Cut-outs and slag fall through a bay of a laser cutter's bed into a cart. Four sloping walls guide them; this is the wall at either end of the bay.

Datum: x from the bed's middle, y from the bay's middle, z from the floor.
- It hangs on an upright steel face at x = 1030. That face is free for it only below z 580.
- The bay's long sides are faces at y = ±445. The long walls, of 2 mm sheet, start there at z 540 and lean in 300 mm by z 215.
- The cart's rim is at z 190, the inside of its end wall at x = 747. Scrap must land inside, and the cart must roll out freely.
- Small steel parts and hot slag slide down it.
- 480 a year.

One fold in 2 mm DC01 makes both the fixing and the slope. A 30 mm lip stands against the bed's face, up to z 570, and is welded there. Below it the sheet runs 300 mm inward while it drops 325 mm. That is 47 degrees, steep enough for steel scrap to slide. The toe ends at x = 728, which is 19 mm inside the cart's end wall, and about 24 mm above its rim.

The long walls close in by 300 mm a side, so this wall narrows with them, from 865 mm at the lip to 285 mm at the toe. The sloping edges are set 2.3 mm in from the bay's faces: 2 mm for the neighbour's sheet and 0.3 mm of play. The laser cuts the taper in the flat, before the single bend.

The part in build123d (millimetres):

```python
"""Short funnel wall.

The origin is on the bed's face (x = 1030 in the brief), at the bay's middle and 540 above the floor.
Here x runs along that face, y from it toward the bed's middle, and z up.
"""

import math
from build123d import *

SHEET = 2
CROSS_W = 150
BAY_PITCH = 1040
BAY = BAY_PITCH - CROSS_W
FUNNEL_Z, FUNNEL_RUN, FUNNEL_LIP = (215, 540), 300, 30
CUT = Mode.SUBTRACT


def size(span):
    return abs(span[1] - span[0])


def both(half):
    return (-half, half)


def side(x):
    """Drawing plane (y, z), facing right."""
    return Location(Plane.YZ.offset(x))


def facing(origin, z_dir, x_dir):
    return Location(Plane(origin, x_dir, z_dir))


def flank(a, b):
    """Drawing plane on the flat from a to b of a bent section: u along it, v along the bends."""
    way = (Vector(b) - Vector(a)).normalized()
    return facing(Vector(a), (way.Y, -way.X, 0), way)


def outline(points, r=0):
    with BuildSketch() as sketch:
        with BuildLine():
            Polyline(*points, close=True)
        make_face()
        if r:
            fillet(sketch.vertices(), r)
    return sketch.sketch


def bend_radius(t):
    return t if t < 3 else 1.5 * t


def bent(points, t=SHEET):
    """Section of a folded sheet that lies to the left of the line through the points."""
    p, r = [Vector(q) for q in points], bend_radius(t)
    ways = [(b - a).normalized() for a, b in zip(p, p[1:])]
    left = [Vector(-w.Y, w.X) for w in ways]
    with BuildSketch() as sketch:
        with BuildLine():
            for depth in (0, t):
                last = p[0] + left[0] * depth
                for k in range(1, len(p) - 1):
                    turn = math.atan2(ways[k - 1].cross(ways[k]).Z, ways[k - 1].dot(ways[k]))
                    corner = p[k] + (left[k - 1] + left[k]) * (depth / (1 + math.cos(turn)))
                    setback = (r + t - depth if turn > 0 else r + depth) * math.tan(abs(turn) / 2)
                    Line(last, corner - ways[k - 1] * setback)
                    last = corner + ways[k] * setback
                    TangentArc(corner - ways[k - 1] * setback, last, tangent=ways[k - 1])
                Line(last, p[-1] + left[-1] * depth)
            Line(p[0], p[0] + left[0] * t)
            Line(p[-1], p[-1] + left[-1] * t)
        make_face()
    return sketch.sketch


def pierce(sketch, reach):
    """Cut a drawing through what lies within reach of its plane."""
    extrude(sketch, amount=reach, both=True, mode=CUT)


def fold(plane, points, span, t=SHEET):
    """A folded sheet: its section on the plane, its length along the plane's normal."""
    extrude(plane * Pos(0, 0, span[0]) * bent(points, t), amount=size(span))


SIDES = (1, -1)
half = BAY / 2

top, toe, end = (SHEET, 0), (SHEET + FUNNEL_RUN, -size(FUNNEL_Z)), half - SHEET - 0.3
slope = math.dist(top, toe)
with BuildPart() as part:
    fold(side(0), [toe, top, (SHEET, FUNNEL_LIP)], both(end - 10))
    for s in SIDES:
        pierce(side(0) * flank(top, toe) * outline([(0, s * end), (slope + 9, s * end), (slope + 9, s * (end - FUNNEL_RUN * (slope + 9) / slope))]), 2 * SHEET)

result = part.part
```
